The job: let the eye of a gripper's arm turn freely under a finger carrier plate while the pivot screw is tight.

Measured down from the plate's underside:

- First a nylon washer, 1 mm thick with a 4.1 mm bore, that should stay on the bush by itself.
- Then the arm's eye, 2.5 mm thick with a 4.2 mm hole. It needs 0.2 mm of end play and must not drop off.
- An M3 screw passes from above the plate into a nut below the bush, drawn to 0.4 N m.
- The finger's root is 4.3 mm from the pivot axis.
- The arm pulls sideways with up to 245 N.
- Dusty room air; 2,000 a year.

The screw must clamp something other than the arm, so the bush is a solid spacer with a flange. The screw pulls it against the plate, and the arm's eye runs between flange and washer.

The journal is 3.7 mm long: 1 mm for the washer, 2.5 mm for the eye and 0.2 mm of play. At 4.15 mm diameter it runs 0.05 mm free in the eye and holds the washer by a light push fit, which keeps the arm on the bush during assembly.

The flange is 7 mm across and 0.8 mm thick. It overlaps the 4.2 mm hole by 1.4 mm all round and stays 0.8 mm clear of the finger. A 3.1 mm bore fits closely on the screw.

I turn it from stainless 303 in one chucking. This steel cuts freely and needs no coating that would change the running fit.

The model, in build123d:

```python
"""Arm bush. Clamped under the upper carrier plate; the gear arm's eye runs between its flange and a washer.

It stands on its flange at z = 0, and the plate's underside lies at z = 4.5.
"""

from build123d import *

PLAY = 0.1  # at each face that slides
PIVOT_D = 4.2  # the arm's eye, reamed
SCREW_D = 3.1  # close on an M3 screw
ARM_T = 2.5
PIVOT_WASHER = (4.1, 7, 1)  # a push fit on its journal
JOURNAL_D = PIVOT_D - 0.05
LEAD_L, LEAD_R = 0.3, 0.08  # lead-in at each end of the bush
BUSH_FLANGE_D, BUSH_FLANGE = 7, 0.8
ARM_BUSH = [(BUSH_FLANGE_D, BUSH_FLANGE), (JOURNAL_D, ARM_T + 2 * PLAY + PIVOT_WASHER[2])]


def height(steps):
    return sum(length for _, length in steps)


def post_section(steps):
    """Half the section of the bush, which stands on z = 0, with a lead-in at each end."""
    corners = [(d / 2, height(steps[:k + end])) for k, (d, _) in enumerate(steps) for end in (0, 1)]
    (foot, _), (head, top) = corners[0], corners[-1]
    with BuildSketch(Plane.XZ) as section:
        Polygon((0, 0), (foot - LEAD_R, 0), (foot, LEAD_L), *corners[1:-1], (head, top - LEAD_L), (head - LEAD_R, top), (0, top), align=None)
    return section.sketch


section = post_section(ARM_BUSH)
with BuildPart() as bush:
    revolve(section, Axis.Z)
    Hole(SCREW_D / 2)

result = bush.part
```
